- Four of these hold a robot arm's turntable above its base plate, at the corners of a 70 mm square.
- The turntable's lower ring must lie 31.5 mm above the plate. The posts alone set this height, so all four must match.
- Below: a 2.5 mm plate with a 3.2 mm hole. An M3 screw reaches 5.5 mm past its top face.
- Above: a clamped stack with 3.2 mm holes. An M3 screw reaches 6 mm below its underside.
- A cover panel's edge passes 6 mm from the post's axis.
- The stretched arm tips the turntable with about 1.1 N m, or up to 11 N up or down on one post.
- The screws are driven by hand at a bench, one end after the other.
- 8,000 a year, used indoors.

Load hardly matters here: 11 N on some 24 mm² of metal is 0.5 MPa. Equal length and quick threading decide the part.

I use C360 brass hexagon bar, 6 mm across flats. Brass cuts and taps cleanly, and the flats take a spanner while the second screw is tightened. The corners reach 3.5 mm from the axis, well inside the 6 mm to the panel, and 1.5 mm of wall remains between an M3 thread and a flat.

Each piece is sawn 0.5 mm long at both ends and then faced to 31.5 mm, so the lathe and not the saw sets the height. Each end is drilled 2.5 mm to a depth of 10 mm and tapped M3 for 8 mm. That takes the 6 mm screw without bottoming and leaves 2 mm for the tap's lead. Both ends are alike, so a post cannot be fitted upside down.

CAD program (CadQuery, mm):

```python
"""Post."""

import math

import cadquery as cq

POST_AF = 6
POST_L = 31.5
POST_THREAD = 8
POST_DRILLED = 10

post = (
    cq.Workplane("XY")
    .polygon(6, POST_AF / math.cos(math.radians(30)))
    .extrude(POST_L)
)
for end in (">Z", "<Z"):  # M3 in each end
    post = (
        post.faces(end)
        .workplane(origin=(0, 0, 0))
        .cboreHole(2.5, 3, POST_THREAD, POST_DRILLED)
    )

result = post
```
